The keys of a small outdoor controller are tactile switches that stand well below the lid. A cap carries the finger's push down to each switch.

- Datum: top of the circuit board. The switch's round plunger is 2.5 across; its tip is at 9 and travels 0.25 down at 1.6 N.
- Lid: inner face at 14.9, outer face at 16.9, hole 9.2 across.
- The cap must stand proud enough to find with gloves, and must not fall out or be pulled out.
- Keys are 13 mm apart. Beside one of them a display board, 6 to 7.6 high, has its edge 5 mm from the key's axis. Behind another stands a plug socket, 10.5 high, with its face 3.6 mm from the key's axis.
- Needed: 500 a year.

The cap has to bridge from a 2.5 mm plunger to a fingertip. I turn it from coloured acetal bar, which slides freely in a metal hole and needs no paint.

A socket of 2.6, 3 deep, slips onto the plunger, so the cap starts at 6 mm. Its stem is 5.5 across and passes the display board with 2.25 mm to spare, and the plug socket with 0.85. The flange that keeps the cap captive is 10.5 across and would hit either of them lower down, so it sits high, with its top at 14.3. That leaves 0.6 mm under the lid, and 2.5 mm to the next key's flange.

Above it the cap is 8.5 across, with 0.35 play all round in the hole. It stands 3 mm proud and ends in a dome 1.5 high, easy to feel through a glove.

The socket is 0.1 over the plunger, as a press fit would harm the switch. At 2.4, 0.1 under the plunger, it would grip with some 30 MPa on 23.6 mm², which at a friction of 0.15 takes about 100 N to push home, all of it through a small switch that clicks at 1.6 N. At 2.6 the cap needs no force, and the flange keeps it there, as it can rise only 0.6 of the socket's 3 mm.

The model, in CadQuery:

```python
"""Key cap. z = 0 is its lower end, 6 mm above the top of the circuit board; CASE_H, BOARD_Z, BOARD_TOP and KEY_Z count from the underside of the controller's case."""

import math

import cadquery as cq

CASE_H = 22.5
CASE_TOP = 2
BOARD_Z = 4
BOARD_T = 1.6
BOARD_TOP = BOARD_Z + BOARD_T
KEY_D = 8.5
KEY_OUT = 3
KEY_DOME = 1.5
PLUNGER_TOP = 9
KEY_STEM_D, KEY_SOCKET_D, KEY_SOCKET, KEY_FLANGE_D, KEY_FLANGE_T, KEY_LIFT = 5.5, 2.6, 3, 10.5, 1.2, 0.6  # the socket slips onto the 2.5 plunger, and the flange keeps the cap captive under the lid
KEY_Z = BOARD_TOP + PLUNGER_TOP - KEY_SOCKET
KEY_SHOULDER, KEY_H = CASE_H - CASE_TOP - KEY_LIFT - KEY_Z, CASE_H + KEY_OUT - KEY_Z

under = KEY_SHOULDER - KEY_FLANGE_T
dome_r = ((KEY_D / 2) ** 2 + KEY_DOME**2) / (2 * KEY_DOME)
dome_mid = (KEY_D / 4, KEY_H - dome_r + math.sqrt(dome_r**2 - (KEY_D / 4) ** 2))

cap = (
    cq.Workplane("XZ")
    .moveTo(0, 0)
    .lineTo(KEY_STEM_D / 2, 0)
    .lineTo(KEY_STEM_D / 2, under)
    .lineTo(KEY_FLANGE_D / 2, under)
    .lineTo(KEY_FLANGE_D / 2, KEY_SHOULDER)
    .lineTo(KEY_D / 2, KEY_SHOULDER)
    .lineTo(KEY_D / 2, KEY_H - KEY_DOME)
    .threePointArc(dome_mid, (0, KEY_H))
    .close()
    .revolve(360, (0, 0), (0, 1))
)
socket = cq.Workplane("XY").circle(KEY_SOCKET_D / 2).extrude(KEY_SOCKET)

result = cap.cut(socket)
```
